At the outer end of each drone arm is a box that carries the motor and holds a 60 A speed controller. This part closes the box's end, ties its roof to its floor, lets warm air out and, on four of the six arms, carries the spray nozzle's stem.

Datum: the middle of the floor's inner face, at the open end. The box is 40 mm wide and 30 mm high inside. Roof and floor are 3 mm thick, and each has two holes for M3 x 10 screws, 5 mm in from the end and 15 mm either side of the middle. The controller begins 14 mm in.

The stem has an M6 stud 9 mm long and a 10 mm shoulder, and sits on the middle line 6 mm above the floor. When the folded machine is set down hard, 80 N pushes the stem inward on a line 39 mm below it, about 3 N m.

Wet, with chemicals. 1,200 a year.

One solid piece can be the tie, the nozzle's anchor and the air outlet. It is milled from flat 6061 bar and anodised.

The block is 39.6 x 30 mm, so it slides into the 40 mm box with 0.2 mm on each side and fills its height. Its 10 mm thickness takes the whole M6 stud and leaves 4 mm to the controller. It also puts the M3 holes, 5 mm from the end, in the middle of the thickness.

Four blind M3 threads, 8 mm deep, enter from the top and bottom edges. An M3 x 10 screw through 3 mm of roof or floor reaches 7 mm into them.

The M6 thread goes right through at 6 mm above the floor. The air hole is 12 mm across (113 mm²) and sits 20 mm above the floor, which leaves 5 mm of metal between it and the thread. The flat outer face takes the stem's shoulder, so the 3 N m isn't left to the thread alone.

The part in CadQuery (millimetres):

```python
"""End block. The origin is the pivot on which the arm folds; x runs out along the arm and z up. The brief's datum is at (492, 0, 8)."""

import cadquery as cq

AXIS_Z = 23  # arm tube above its pivot
CORE = {3: 2.5, 4: 3.3, 6: 5}
TAP_DEPTH, DRILL_ON = 8, 1.5
BOX_END = 492
BOX_W = 44
BOX_H = 30
BLOCK_T = 10
BLOCK_R = 2
BOX_WALL = 2
BOX_PLAY = 0.2
BOX_LOW, BOX_HIGH, BLOCK_W = AXIS_Z - BOX_H / 2, AXIS_Z + BOX_H / 2, BOX_W - 2 * (BOX_WALL + BOX_PLAY)
BOX_SCREW_Y = 15
BOX_SCREWS = [(BOX_END - BLOCK_T / 2, y) for y in (-BOX_SCREW_Y, BOX_SCREW_Y)]
STEM_Z = 14


def tapped(m, at, way, depth=TAP_DEPTH):
    """A blind thread with its tap drill running on."""
    plane = cq.Plane(origin=at, xDir=(1, 0, 0), normal=way)
    thread = cq.Workplane(plane).circle(m / 2).extrude(depth)
    drill = cq.Workplane(plane).circle(CORE[m] / 2).extrude(depth + DRILL_ON)
    return thread.union(drill)


END_VENT_D, END_VENT_Z = 12, 28

end = (
    cq.Workplane("YZ", origin=(BOX_END - BLOCK_T, 0, 0))
    .moveTo(0, AXIS_Z)
    .rect(BLOCK_W, BOX_H)
    .extrude(BLOCK_T)
    .edges("|X")
    .fillet(BLOCK_R)
    .moveTo(0, STEM_Z)
    .circle(3)
    .moveTo(0, END_VENT_Z)
    .circle(END_VENT_D / 2)  # airs the box
    .cutThruAll()
)
for x, y in BOX_SCREWS:
    end = end.cut(tapped(3, (x, y, BOX_LOW), (0, 0, 1)))
    end = end.cut(tapped(3, (x, y, BOX_HIGH), (0, 0, -1)))

result = end
```
